This floor parts two bays of a spraying robot: misty, fan-blown air below, electrics and tank above. Datum: the robot's vertical axis, y forward, in mm.

1. Supports with M6 threads: (±212, ±227), (±212, −130), (±128, ±16.5).
2. The tank's frame is bolted down with M6 over the four rear outer supports and at (±212, −33). It weighs 200 N, and 1,000 N in jolts. Its posts stand at (±212, −195) and (±212, −65).
3. M4 fixings from above: (±165, 55); (±116, −183) and (±116, −77); x = 62 and 158 at y = 118 and 232; x = −157 and −13 at y = 155 and 225. The last four hold a motor driver that needs a heat sink.
4. Grommets for 36 mm holes: (±196, 152), (172, −118), (0, −224), (48, −224). Glands M32 × 1.5: (±30, −28).
5. Cabinet walls: x = ±238.8, y = ±253.8, rear corners R26.8, front corners R2. Foam tape 3 thick, squeezed to 2, fills the gap.

Yearly need: 100.

A flat plate answers everything here, so it is laser cut, then drilled and tapped in a jig. Aluminium 5052 spreads the motor driver's heat and needs no paint. It weighs about 3.1 kg, where steel of the same thickness would weigh 9.1 kg.

The thickness is 5 mm. It gives an M4 screw seven turns of thread and the M32 glands three, so these need no nuts underneath. It also carries the frame: in a downward jolt one post brings 250 N, 65 mm from the nearest support. Of a strip 60 mm wide, the screw's hole and the grommet's leave 45 mm at the right support, so that is 250 × 65/187 mm³ = 87 MPa, where 5052-H32 yields at about 190 MPa. Jolts that tip the frame are to be tested.

The outline stays 2 mm inside the walls all round, which squeezes the 3 mm tape by a third. The rear corners follow the cabinet at R24.8. The front corners are nearly sharp, at R1, to press the tape into the cover's bends.

CAD program (OpenSCAD, mm):

```openscad
// Deck. Carries the electrics and the frame. Their 55 W leave through it and through 1.1 m2 of shell, with the shut bay 8 K over the room

$fn = 96;

WIDTH = 480;
LENGTH = 510;
SKIN = 1.2;  // shells and hood
CORNER_R = 28;  // outside radius of the cabinet's rear corners
CASTOR_X = 188;
CASTOR_Y = 203;
CASTOR_PITCH = 48;
ROD_X = 128;
SPRING_Y = 16.5;
DECK_T = 5;
DECK_GAP = 2;
DECK_R = 1;  // its front corners press the tape into the cover's bends
FRAME_X = CASTOR_X + CASTOR_PITCH / 2;
CORNER_Y = CASTOR_Y + CASTOR_PITCH / 2;
TANK_Y = -130;  // middle of the tank and of its frame
CORNER_PILLARS = [for (sy = [-1, 1], sx = [-1, 1]) [sx * FRAME_X, sy * CORNER_Y]];  // each on a castor's outer screw
MID_PILLARS = [for (s = [-1, 1]) [s * FRAME_X, TANK_Y]];
SPRINGS = [for (sx = [-1, 1], sy = [-1, 1]) [sx * ROD_X, sy * SPRING_Y]];  // the deck is screwed to the supports over them
BATTERY_Y = 152;
OVERFLOW = [172, -112];  // a drain hose runs plumb through the deck here
GROMMET_HOLE = 36;
BOX_Y = -130;
BOX_POSTS = [for (x = [-116, 116], y = [-53, 53]) [x, y]];
LEFT_WAY = [-196, BATTERY_Y];  // cables and hoses pass the deck here
RIGHT_WAY = [196, BATTERY_Y];
HOSE_WAY = OVERFLOW - [0, 6];
FAN_WAY = [0, -224];
PUMP_WAY = [48, -224];
GROMMETS = [LEFT_WAY, RIGHT_WAY, HOSE_WAY, FAN_WAY, PUMP_WAY];
GLANDS = [for (s = [-1, 1]) [s * 30, -28]];
GLAND_D = 32;
RAIL_Y = 55;
RAIL_SCREWS = [for (x = [-165, 165]) [x, RAIL_Y]];
DRIVER = [-85, 190];
DRIVER_SCREWS = [for (x = [-72, 72], y = [-35, 35]) DRIVER + [x, y]];
COMPUTER = [110, 175];
COMPUTER_SIZE = [120, 100, 52];
EAR = 7;  // its screws, out from the case
FOOT_SCREW_Y = [-CORNER_Y, TANK_Y, 2 * TANK_Y + CORNER_Y];
CLEAR_6 = 6.6;  // clearance hole
eps = 0.01;

function ear_holes(size) =
    [for (a = [-1, 1], b = [-1, 1]) [a * (size[0] / 2 - 12), b * (size[1] / 2 + EAR)]];

function about(middle, points) = [for (p = points) middle + p];

CASE_SCREWS = about(COMPUTER, ear_holes(COMPUTER_SIZE));
TOE_SCREWS = [for (s = [-1, 1]) [s * FRAME_X, FOOT_SCREW_Y[2]]];  // no pillar stands under these two
DECK_TAPS = [
    [4, concat(RAIL_SCREWS, CASE_SCREWS, DRIVER_SCREWS, about([0, BOX_Y], BOX_POSTS))],
    [GLAND_D, GLANDS]
];

// The cabinet's outline, so far inside the shells' outside.
module cabinet_plan(inset, front_r) {
    x = WIDTH / 2 - inset;
    y = LENGTH / 2 - inset;
    rear_r = CORNER_R - inset;
    hull()
        for (s = [-1, 1]) {
            translate([s * (x - rear_r), -y + rear_r]) circle(rear_r);
            translate([s * (x - front_r), y - front_r]) circle(front_r);
        }
}

module holes(d, points) {
    for (p = points)
        translate([p[0], p[1], -eps])
            cylinder(d = d, h = DECK_T + 2 * eps);
}

module deck() {
    difference() {
        linear_extrude(DECK_T)
            cabinet_plan(SKIN + DECK_GAP, DECK_R);
        for (tap = DECK_TAPS)
            holes(tap[0], tap[1]);
        holes(CLEAR_6, concat(CORNER_PILLARS, MID_PILLARS, SPRINGS, TOE_SCREWS));
        holes(GROMMET_HOLE, GROMMETS);
    }
}

deck();
```
